A child handles this toy's battery pack, so its tray must be closed for good over a lithium pouch cell. Datum: the tray's rim, with the pack's front edge as zero for lengths.
- The tray is moulded PP, 22.4 mm wide, with 0.75 mm side and front walls. The middle 9.2 mm of the front wall is open from the rim down, for the sockets; the upper one's top lies 0.85 mm below the rim. Its mouth is 20.9 mm wide and runs from 0.75 to 41.8 mm; the rear wall behind it is 0.75 mm thick at the rim.
- Behind that wall the tray's outer walls stand 0.75 mm above the rim, starting at 42.7 mm; between them the tail is open at the top.
- Cell and sockets reach up to 0.7 mm below the rim. A foam pad on the cell, 8 x 12 mm and 1 mm thick, is squeezed into that gap by the lid.
- The pack slides into an aircraft front first, under guides 0.95 mm above the rim.
- No tool or fingernail may open it, and no loose fasteners are wanted. 100,000 a year.

Closed for good and without fasteners points to an ultrasonic weld, and that asks for the tray's own material, PP. PP welds poorly on a small pointed ridge, so I use a shear joint. A lip under the lid is larger than the tray's mouth, by 0.4 mm on every side, and melts its way in. A chamfer on the lip, 0.5 mm wide and 0.3 mm high, starts it straight.

The lip is only 0.6 mm deep, because the cell and sockets begin 0.7 mm below the rim. It is 1.15 mm thick, so it stays stiff while it is driven in.

The plate is 0.75 mm thick and 42.6 mm long. It ends 0.1 mm short of the raised tail and level with it, which leaves 0.2 mm under the aircraft's guides. The front corners are rounded to 1.2 mm and the top edges are chamfered, so the pack finds its way in.

A fingernail has two places to try. Over the sockets the lip has no front wall to melt into, and a lip that ended in line with the rest would leave a recess under the plate's edge there, 0.85 mm high and at least 0.35 mm deep, that a nail can pry in. So the lip runs forward to the plate's front edge over the middle 9 mm, with no chamfer on its front there, which leaves only 0.25 mm above the socket.

The other place is the rear edge, which a nail can reach through the open tail. On a part over 35 mm long a shear joint wants at least 0.4 mm a side, as moulding tolerance can use up 0.1 mm; a bite of 0.2 mm would be half of that, and one of 0.1 mm at the rear could be lost altogether. That is why the lip bites 0.4 mm on every side. Its chamfer has to be wider than the bite, or the lip won't enter the mouth. Little more than 0.3 mm of the tray's walls is left outside the lip, so the welding nest must back them all round, the rear one too, and trial welds must show that they hold.

The model, in FreeCAD:

```python
"""Battery lid, drawn where it sits in the aircraft: the tray's rim is at z = 18.45, the pack's front edge at y = -19.3, and +y points to the pack's rear."""

import math
import FreeCAD as App
import Part
from FreeCAD import Vector

SKIN = 0.9
PLAY = 0.1
BELLY_Z = 8
FLOOR_Z = BELLY_Z + SKIN
LEAD_IN = 0.3
PACK_W = 22.4
PACK_WALL = 0.75
PACK_Y0 = -19.3
PACK_EDGE_R = 1.2
CELL_L = 35
CELL_T = 8
CELL_PLAY = 0.8
CELL_SWELL = 0.7
SOCKET_W = 9
SOCKET_L = 5
BULKHEAD_T = 0.9
LIP_H = 0.6
WELD_BITE = 0.4
PACK_Z0 = FLOOR_Z + PLAY
CELL_Z0 = PACK_Z0 + PACK_WALL
LID_Z = CELL_Z0 + CELL_T + CELL_SWELL
PCM_Y = (PACK_Y0 + PACK_WALL + 2 * PLAY, PACK_Y0 + SOCKET_L)
CELL_Y0 = PCM_Y[1] + BULKHEAD_T + CELL_PLAY / 2
BULKHEAD_Y = CELL_Y0 + CELL_L + CELL_PLAY / 2


def oblong(x0, x1, y0, y1, z, radius):
    centres = ((x1 - radius, y0 + radius), (x1 - radius, y1 - radius), (x0 + radius, y1 - radius), (x0 + radius, y0 + radius))
    corners = []
    for i, (x, y) in enumerate(centres):
        angles = [math.radians(90 * i + a) for a in (-90, -45, 0)]
        corners.append([Vector(x + radius * math.cos(a), y + radius * math.sin(a), z) for a in angles])
    edges = []
    for i, corner in enumerate(corners):
        edges.append(Part.Arc(*corner).toShape())
        edges.append(Part.LineSegment(corner[2], corners[(i + 1) % 4][0]).toShape())
    return Part.Wire(edges)


def make_battery_lid():
    """Its lip locates it and, being wider than the tray's mouth, is the shear joint of the ultrasonic weld."""
    half, front, back = PACK_W / 2 - PACK_WALL + WELD_BITE, PACK_Y0 + PACK_WALL - WELD_BITE, BULKHEAD_Y + WELD_BITE + PLAY  # at the rim, draft sets the rear wall's face back by most of the play
    radius = PACK_EDGE_R - PACK_WALL + WELD_BITE
    foot_z = LID_Z - LIP_H
    inset = WELD_BITE + PLAY  # wider than the bite, so that the lip enters the mouth
    lip = Part.makeLoft([
        oblong(inset - half, half - inset, front + inset, back - inset, foot_z, radius - inset),
        oblong(-half, half, front, back, foot_z + LEAD_IN, radius),
        oblong(-half, half, front, back, LID_Z, radius),
    ], True, True)
    lip = lip.fuse(Part.makeBox(SOCKET_W, front + PACK_WALL - PACK_Y0, LIP_H, Vector(-SOCKET_W / 2, PACK_Y0, foot_z)))  # fills the recess over the sockets, against fingernails
    inner = PACK_WALL + WELD_BITE
    lip = lip.cut(Part.makeBox(2 * (half - inner), back - front - 2 * inner, LID_Z, Vector(inner - half, front + inner, 0)))

    lid = Part.makeBox(PACK_W, BULKHEAD_Y + BULKHEAD_T - PACK_Y0, PACK_WALL, Vector(-PACK_W / 2, PACK_Y0, LID_Z))
    lid = lid.makeFillet(PACK_EDGE_R, [e for e in lid.Edges if e.BoundBox.ZLength > PACK_WALL / 2 and e.CenterOfMass.y < PACK_Y0 + 0.01])
    lid = lid.makeChamfer(LEAD_IN, [e for e in lid.Edges if e.CenterOfMass.z > LID_Z + PACK_WALL - 0.01])
    return lid.fuse(lip).removeSplitter()


result = make_battery_lid()
Part.show(result)
```
